A robot's shoulder motor sticks out of one cheek of the shoulder and needs a cover against grinding dust, coolant and knocks. Datum: the shoulder axis on the cheek's flat face; x forward, z up.

- Cheek outline to follow: about 88 mm radius round the axis, narrowing to 153 mm wide at z = -95.
- A ledge of the shoulder lies at z = -141.2.
- M4 threads, 7 mm deep: four on a 67 mm radius at 0, 60, 120 and 180°, the others at (-73, -61), (32, -80), (-65, -130) and (33, -130).
- Motor: 90 mm square, standing 48 mm out of the face. Its plugs hang to z = -59, between 14 and 39 mm out.
- The cover carries no load from the joint.
- It comes off for service with a hex key.
- 300 a year.

The motor stands 48 mm out, so the cover is a deep shell: its crown rises 60 mm from the cheek. A356, sand cast, gives this doubly curved form with a 4 mm wall at 300 a year, and it survives knocks.

The rim follows the cheek's outline and stops at z = -140, 1.2 mm above the ledge. The sides draw in toward the crown, which also lets the pattern out of the sand.

Eight screw bosses run up inside the wall. The crown's height varies, so the screws are 20 to 50 mm long: each head then sits close under the skin, and 6 mm of thread enters the cheek.

Only the rim and the screw holes are machined. The rim is faced and then sunk 0.7 mm for a 1 mm foam gasket. Pads round the screws stay high and bear on the cheek, so the foam is squeezed by a set 30%. Each pad is only 14 mm² of metal, though: the usual 3 N m on an M4 screw of class 8.8 would press it with about 260 MPa, and sand-cast A356-T6 yields at 165. The screws therefore get 1.2 N m, which makes 105 MPa.

The model, in build123d:

```python
"""Shoulder cover near, in the robot's coordinates: x forward, z up.

The brief's datum, the shoulder axis on the cheek's face, lies at (25, -72, 400); the cover rises from there toward -y.
"""

import math
from collections import namedtuple
from functools import cache
from build123d import *
from build123d.topology.shape_core import SkipClean

AXIS2_X, AXIS2_Z = 25, 400
HUB2 = (AXIS2_X, AXIS2_Z)
CENTRE = (0, 0)
STOCK = 2  # on the faces and bores of castings
DRAFT = math.tan(math.radians(1.5))
COVER_WALL = 4
COVER_STOCK = 1.5  # on the rims of covers
GASKET = 0.7
PAD = {3: 5, 4: 6.2, 5: 8.5}  # round each screw a cover bears on its link, metal on metal
LEAD_IN = 0.5
PITCH = {3: 0.5, 4: 0.7, 5: 0.8, 6: 1, 8: 1.25, 10: 1.5, 12: 1, 16: 2}
CLEARANCE = {3: 3.4, 4: 4.5, 5: 5.5, 6: 6.6, 10: 11}
COUNTERBORE = {3: 6.5, 4: 8, 5: 9.5, 6: 12}
DRILL_POINT = 140
WAYS = {"+X": Vector(1, 0, 0), "-X": Vector(-1, 0, 0), "+Y": Vector(0, 1, 0), "-Y": Vector(0, -1, 0), "+Z": Vector(0, 0, 1), "-Z": Vector(0, 0, -1)}


def sign(side):
    return 1 if side[0] == "+" else -1


def opposite(side):
    return ("-" if side[0] == "+" else "+") + side[1]


def spot(side, level, at):
    """The point at that level along the side's axis; at gives the other two coordinates in the order x, y, z."""
    u, v = at
    return Vector(*{"X": (level, u, v), "Y": (u, level, v), "Z": (u, v, level)}[side[1]])


def seat(side, level, at=CENTRE):
    """A plane there that looks toward the side."""
    return Plane(spot(side, level, at), x_dir=(0, 1, 0) if side[1] == "X" else (1, 0, 0), z_dir=WAYS[side])


def polar(radius, angle, about=CENTRE):
    return (about[0] + radius * math.cos(math.radians(angle)), about[1] + radius * math.sin(math.radians(angle)))


def ring(diameter, count, about=CENTRE, start=None):
    """A bolt circle; it straddles the axes unless start is given."""
    return [polar(diameter / 2, (180 / count if start is None else start) + 360 * k / count, about) for k in range(count)]


def rod(side, start, end, d, at=CENTRE, d_end=None):
    """A cylinder or cone along the side's axis, d across at start."""
    plane, length = seat(("+" if end > start else "-") + side[1], start, at), abs(end - start)
    return Solid.make_cylinder(d / 2, length, plane) if d_end in (None, d) else Solid.make_cone(d / 2, d_end / 2, length, plane)


def polygon(side, level, points, radius=0):
    wire = Wire.make_polygon([spot(side, level, p) for p in points])
    return Face(wire).fillet_2d(radius, wire.vertices()).outer_wire() if radius else wire


def frame(side, level, box, radius=0, grow=0):
    """The rounded rectangle u0, u1, v0, v1."""
    u0, u1, v0, v1 = box
    return polygon(side, level, [(u0 - grow, v0 - grow), (u1 + grow, v0 - grow), (u1 + grow, v1 + grow), (u0 - grow, v1 + grow)], radius and radius + grow)


def prism(wire, side, length):
    return Solid.extrude(Face(wire), WAYS["+" + side[1]] * length)


def slab(side, start, end, box, radius=0, taper=0):
    """A rounded block from start to end, smaller by taper a side at the end."""
    if taper and radius:
        return Solid.make_loft([frame(side, start, box, radius), frame(side, end, box, radius, -taper)], ruled=True)
    if taper:
        u0, u1, v0, v1 = box
        low, high = ([spot(side, level, p) for p in ((u0 + t, v0 + t), (u1 - t, v0 + t), (u1 - t, v1 - t), (u0 + t, v1 - t))] for level, t in ((start, 0), (end, taper)))
        return Solid(Shell([Face(Wire.make_polygon(points)) for points in (low, high, *((low[k - 1], low[k], high[k], high[k - 1]) for k in range(4)))]))
    return prism(frame(side, start, box, radius), side, end - start)


def spun(profile, side="+Z", at=CENTRE, radius=0):
    """The profile (radius, level) turned about the side's axis; radius rounds its corners."""
    wire = Wire.make_polygon([spot(side, level, (at[0] + r, at[1])) for r, level in profile])
    face = Face(wire)
    if radius:
        face = face.fillet_2d(radius, [v for v in face.vertices() if any(r > 0 and (Vector(v) - spot(side, level, (at[0] + r, at[1]))).length < 1e-6 for r, level in profile)])
    return Solid.revolve(face, 360, Axis(spot(side, 0, at), WAYS["+" + side[1]]))


def inset(points, by):
    """A closed outline, drawn in by so much all round."""
    turn = math.copysign(1, sum(a[0] * b[1] - b[0] * a[1] for a, b in zip(points, points[1:] + points[:1])))
    out = []
    for before, p, after in zip(points[-1:] + points, points, points[1:] + points[:1]):
        way = ((Vector(p) - Vector(before)).normalized() + (Vector(after) - Vector(p)).normalized()).normalized()
        out.append((p[0] - turn * by * way.Y, p[1] + turn * by * way.X))
    return out


def between(first, second, share):
    return [(a[0] + (b[0] - a[0]) * share, a[1] + (b[1] - a[1]) * share) for a, b in zip(first, second)]


def flowing(outlines, side="+Y"):
    """A smooth body through closed outlines, each (level, points)."""
    first, knots = outlines[0][1], [0]
    for a, b in zip(first, first[1:] + first[:1]):
        knots.append(knots[-1] + math.dist(a, b))
    return Solid.make_loft([Wire([Edge.make_spline([spot(side, level, p) for p in points], periodic=True, parameters=knots)]) for level, points in outlines])


def ovals(side, rows, wall=0):
    """A body through ellipses: rows of (level, centre, half length, half width)."""
    return Solid.make_loft([Wire([Edge.make_spline([spot(side, level, (at[0] + (a - wall) * c, at[1] + (b - wall) * s)) for c, s in ring(2, 24, start=0)], periodic=True,
        parameters=list(range(25)))]) for level, at, a, b in rows])


def whole(shape):
    """The one solid that a boolean leaves, without its crumbs."""
    solids = [s for part in (shape if isinstance(shape, list) else [shape]) for s in part.solids()]
    return max(solids, key=lambda s: s.volume) if len(solids) > 1 else solids[0]


def common(first, *others):
    with SkipClean():
        for other in others:
            first = whole(first.intersect(other))
    return first


def joined(first, *others):
    with SkipClean():
        return whole(first.fuse(*others))


def less(first, *others):
    with SkipClean():
        return whole(first.cut(*others))


def lugs(side, rim, top, points, middle, d):
    """Drafted screw bosses that grow from the rim to the top and run out into the wall, away from middle(point)."""
    out = []
    for p in points:
        m = middle(p)
        angle = math.degrees(math.atan2(p[1] - m[1], p[0] - m[0]))
        wires = []
        for level, r in ((rim, d / 2), (top, d / 2 + DRAFT * abs(top - rim))):
            a, tip, b = (spot(side, level, polar(r, angle + turn, p)) for turn in (90, 180, 270))
            far = spot(side, 0, polar(30, angle))
            wires.append(Wire([Edge.make_three_point_arc(a, tip, b), Edge.make_line(b, b + far), Edge.make_line(b + far, a + far), Edge.make_line(a + far, a)]))
        out.append(Solid.make_loft(wires, ruled=True))
    return out


def softened(first, second, radius):
    """What two smooth bodies share, with the creases between them rounded."""
    body = common(first, second)
    on = lambda edge, solid: any(all(face.distance_to(edge @ t) < 0.01 for t in (0.3, 0.7)) for face in solid.faces() if face.geom_type != GeomType.PLANE)
    return body.fillet(radius, [e for e in body.edges() if on(e, first) and on(e, second)])


Cut = namedtuple("Cut", "kind side top floor where size note", defaults=(None,))


def facing(side, top, floor, box, radius=0):
    return Cut("pocket", side, top, floor, box, radius)


def recess(side, top, floor, outline, islands=()):
    """What lies inside a closed wire at the floor's level, but outside the islands."""
    return Cut("recess", side, top, floor, Face(outline, list(islands)), None)


def gasket_bed(side, level, box, m, screws):
    """Sinks the faced rim of a cover, except for a pad round each screw."""
    floor = level - sign(side) * GASKET
    return recess(side, level + sign(side), floor, frame(side, floor, box), (Wire.make_circle(PAD[m] / 2, seat(side, floor, p)) for p in screws))


def groove_ends(cut):
    radius, start, end, about = cut.where
    return [polar(radius, angle, about) for angle in (start, end)]


def groove_outline(cut):
    (radius, start, end, about), half = cut.where, cut.size / 2
    wall = lambda r, a, b: [polar(r, angle, about) for angle in (a, (a + b) / 2, b)]
    tip = lambda a, turn: [polar(half, a + turn + k, polar(radius, a, about)) for k in (0, 90, 180)]
    return Wire([Edge.make_three_point_arc(*(spot(cut.side, cut.floor, p) for p in arc))
        for arc in (wall(radius + half, start, end), tip(end, 0), wall(radius - half, end, start), tip(start, 180))])


def holes(side, top, floor, d, points):
    return Cut("drill", side, top, floor, points, d)


def counterbores(side, top, floor, d, points):
    return Cut("counterbore", side, top, floor, points, d)


def drill_size(cut):
    """Diameter of the drill that opens a hole, and how far it goes past the hole's floor."""
    return {"tap": lambda: (cut.size - PITCH[cut.size], 2.5 * PITCH[cut.size]), "ream": lambda: (cut.size - 0.2, 1)}.get(cut.kind, lambda: (cut.size, 0))()


def drill_point(d):
    return d / 2 / math.tan(math.radians(DRILL_POINT / 2))


def removed(cut):
    """The solids that a cut takes away."""
    kind, side, top, floor, where, size, mouth = cut
    up = sign(side)
    if kind == "pocket":
        return [slab(side, top, floor, where, size)]
    if kind == "recess":
        return [Solid.extrude(where, WAYS["+" + side[1]] * (top - floor))]
    if kind == "groove":
        return [joined(prism(groove_outline(cut), side, top - floor), *(rod(side, top, floor, cut.note, p) for p in groove_ends(cut)))]
    if kind == "notch":
        a, b = (spot(side, floor, p) for p in where)
        along, across = (b - a).normalized() * size / 2, (b - a).normalized().cross(WAYS[side]) * size / 2
        ends = [Edge.make_three_point_arc(p + across, p + along * s, p - across) for p, s in ((a, -1), (b, 1))]
        return [prism(Wire([*ends, *(Edge.make_line(a + across * s, b + across * s) for s in (1, -1))]), side, top - floor)]
    if kind in ("bore", "back bore", "line bore", "lead-in"):
        r = size / 2
        wall = [(r, top)] if mouth is None else [(r, mouth - up * LEAD_IN), (r + LEAD_IN + 0.2, mouth + up * 0.2), (r + LEAD_IN + 0.2, top)]
        return [spun([(0, floor), (r, floor), *wall, (0, top)], side, where)]
    if kind in ("rim", "ring groove"):
        return [spun([(mouth / 2, floor), (size / 2, floor), (size / 2, top), (mouth / 2, top)], side, where)]
    if kind == "counterbore":
        return [rod(side, top, floor, size, p) for p in where]
    d, past = drill_size(cut)
    end = floor - up * past
    step = [(d / 2, floor), (size / 2, floor)] if past else []
    return [spun([(0, end - up * drill_point(d)), (d / 2, end), *step, (size / 2, top + up * 0.3), (0, top + up * 0.3)], side, p) for p in where]


def machine(cuts):
    """Takes the cuts off the part that is being built."""
    with SkipClean():
        for cut in cuts:
            add(removed(cut), mode=Mode.SUBTRACT, clean=False)


def finished(blank, cuts):
    with BuildPart() as part:
        add(blank, clean=False)
        machine(cuts)
    return part.part


COVER_FOOT = 260
FORK_OUTSIDE = 72
SHOULDER_SIDE = [*(polar(89, a, HUB2) for a in (150, 120, 90, 60, 30, 0)), (104, 361), (86, 332), (75, 306), (76, 283), (88, 266), (112, 254), (135, 235), (100, 205),
    (0, 200), (-100, 205), (-135, 235), (-112, 256), (-92, 275), (-80, 305), (-72, 350), (-64, 400)]
SHOULDER_CREASE = [*(polar(71, a, HUB2) for a in (150, 120, 90, 60, 30, 0)), (85, 364), (66, 334), (58, 306), (60, 283), (74, 266), (100, 254), (125, 235), (95, 210),
    (0, 205), (-95, 210), (-125, 235), (-104, 256), (-82, 275), (-68, 305), (-57, 350), (-46, 400)]
SHOULDER_CROWN = [(250, (0, 0), 109, 109), (290, (1, 0), 113, 112), (340, (11, 0), 138, 123), (400, (25, 0), 170, 132), (450, (25, 0), 170, 127), (505, (25, 0), 160, 113)]
SHOULDER_COVER_SCREWS = {50: [polar(67, a, HUB2) for a in (0, 60, 120, 180)], 40: [(-48, 339)], 35: [(57, 320)], 30: [(-40, 270)], 20: [(58, 270)]}  # by length
SHOULDER_SCREWS = [p for points in SHOULDER_COVER_SCREWS.values() for p in points]


def shoulder_flank(levels, wall=0):
    return flowing([(y, inset(between(SHOULDER_SIDE, SHOULDER_CREASE, share), wall)) for y, share in levels])


def cover_cuts(side, rim, box, m, seats):
    """For a cover that looks toward the side and lies on its link at the level rim; seats: level under the heads, and the screws there."""
    up, back = sign(side), opposite(side)
    cuts = [facing(back, rim - up * (STOCK + 1), rim, box), gasket_bed(back, rim, box, m, [p for points in seats.values() for p in points])]
    for level, points in seats.items():
        cuts += [counterbores(side, level + up * 27, level, COUNTERBORE[m], points), holes(back, rim, level + up, CLEARANCE[m], points)]
    return cuts


def shoulder_cover_cuts(side):
    up = sign(side)
    return cover_cuts(side, up * FORK_OUTSIDE, (-130, 150, 225, 525), 4, {up * (FORK_OUTSIDE + length - 6): points for length, points in SHOULDER_COVER_SCREWS.items()})


@cache
def shoulder_cover_form(side):
    rim, top = FORK_OUTSIDE - COVER_STOCK, 136
    if side == "-Y":
        return [body.mirror(Plane.XZ) for body in shoulder_cover_form("+Y")]
    levels = [(rim - 1, 0.06), (103, 0.41), (top, 1.04)]
    outside = common(softened(shoulder_flank(levels), ovals("+Z", SHOULDER_CROWN), 5), slab("+Y", rim, top, (-200, 200, COVER_FOOT, 600), taper=DRAFT * 66))
    inside = common(shoulder_flank(levels, COVER_WALL), ovals("+Z", SHOULDER_CROWN, COVER_WALL),
        slab("+Y", rim - 1, top, (-200, 200, COVER_FOOT + COVER_WALL, 600), taper=DRAFT * 66))
    return outside, less(inside, *lugs("+Y", rim - 2, top, SHOULDER_SCREWS, lambda p: HUB2 if p[1] > 390 else (p[0], 300) if p[1] < 280 else (0, p[1]), 10))


@cache
def make_shoulder_cover(side):
    return finished(less(*shoulder_cover_form(side)), shoulder_cover_cuts(side))


result = make_shoulder_cover('-Y')
```
